- A crank for the main shaft of a three-pole circuit breaker. Three drive the poles, one works an auxiliary switch, and one carries a light gate.
- Shaft: 29.95 mm across. The crank is slid along it to its place, where the shaft has a cross hole of 8, square to the crank's arm.
- Crank pin: 9.95 across, 28 from the shaft's axis. On the poles, two links sit on it with 20.5 between them.
- The gate's arm rests on the crank's end, which must be round there, with a radius of 11 about the pin.
- The frame's back wall is 29 from the shaft's axis.
- Load, on the poles: 2,000 N on the pin when closed. The torque peaks on the way, at 1,460 N × 15.7 mm = 23 N m.
- The shaft turns 40° and back, 10,000 times.
- 6,000 a year.

Five cranks with three duties can share one shape if it suits the poles, which load it most. I cut it from C45 plate and make it 20 thick, to fit between the links with 0.25 on each side.

The hub is 45 across. That leaves a wall of 7.5 round the shaft and stays 6.5 clear of the back wall. The end has the radius of 11 that the gate needs, which leaves 6 round the pin. On the pin's hole the 2,000 N make 2,000 / (10 × 20) = 10 N/mm², so no bush is needed.

A spring pin through an 8 mm cross hole holds the crank on the shaft. At 23 N m it is sheared by 23 / 0.030 = 770 N on each side. A key would need a slot along the shaft, and would not stop the crank from sliding.

Bore and pin hole are finished in one set-up. If they weren't parallel, the two links would be loaded unevenly.

CAD program (build123d, mm):

```python
"""Pole crank."""

from math import acos, atan2, cos, degrees, dist, radians, sin
from build123d import *

CUT = Mode.SUBTRACT


def polar(centre, radius, angle):
    return (centre[0] + radius * cos(radians(angle)), centre[1] + radius * sin(radians(angle)))


def heading(a, b):
    return degrees(atan2(b[1] - a[1], b[0] - a[0]))


O = (0, 0)
MAIN_D = 30
HUB_R = 22.5
EYE_R = 11
PIN_D = 10
CRANK_R = 28
CRANK_W = 20
WAYS = {"X": (1, 0, 0), "Y": (0, 1, 0), "Z": (0, 0, 1)}


def across(axis, at):
    return {"X": Plane.YZ.offset(at), "Y": Plane.XZ.offset(-at), "Z": Plane.XY.offset(at)}[axis]


def lobe(a, ra, b, rb):
    """Two circles and the tangents between them: a link, a lever or a slot."""
    way, spread = heading(a, b), degrees(acos((ra - rb) / dist(a, b)))
    with BuildSketch() as sketch:
        with BuildLine():
            back = ThreePointArc(polar(a, ra, way + spread), polar(a, ra, way + 180), polar(a, ra, way - spread))
            nose = ThreePointArc(polar(b, rb, way - spread), polar(b, rb, way), polar(b, rb, way + spread))
            Line(back @ 1, nose @ 0)
            Line(nose @ 1, back @ 0)
        make_face()
    return sketch.sketch


def pad(axis, sketch, start, end, mode=Mode.ADD, draft=0):
    """The sketch extruded along an axis; with draft it narrows toward the end."""
    way = Vector(WAYS[axis]) * (1 if end > start else -1)
    face = (across(axis, start) * sketch).face()
    extrude(face if face.normal_at().dot(way) > 0 else -face, abs(end - start), taper=draft, mode=mode)


def rounds(axis, places, d, start, end, mode=Mode.ADD):
    with BuildSketch(across(axis, start)) as sketch:
        with Locations(*places):
            Circle(d / 2)
    extrude(sketch.sketch, end - start, dir=WAYS[axis], mode=mode)


def holes(axis, places, d, start=-700, end=700):
    rounds(axis, places, d, start, end, CUT)


def cross_hole(x, angle, d, length=70):
    """A pin's hole through a shaft or hub on the X axis."""
    with Locations(Location((x, 0, 0), (angle - 90, 0, 0))):
        Cylinder(d / 2, length, mode=CUT)


with BuildPart() as part:
    pad("X", lobe(O, HUB_R, (CRANK_R, 0), EYE_R), -CRANK_W / 2, CRANK_W / 2)
    holes("X", [O], MAIN_D)
    holes("X", [(CRANK_R, 0)], PIN_D)
    cross_hole(0, 90, 8)

result = part.part
```
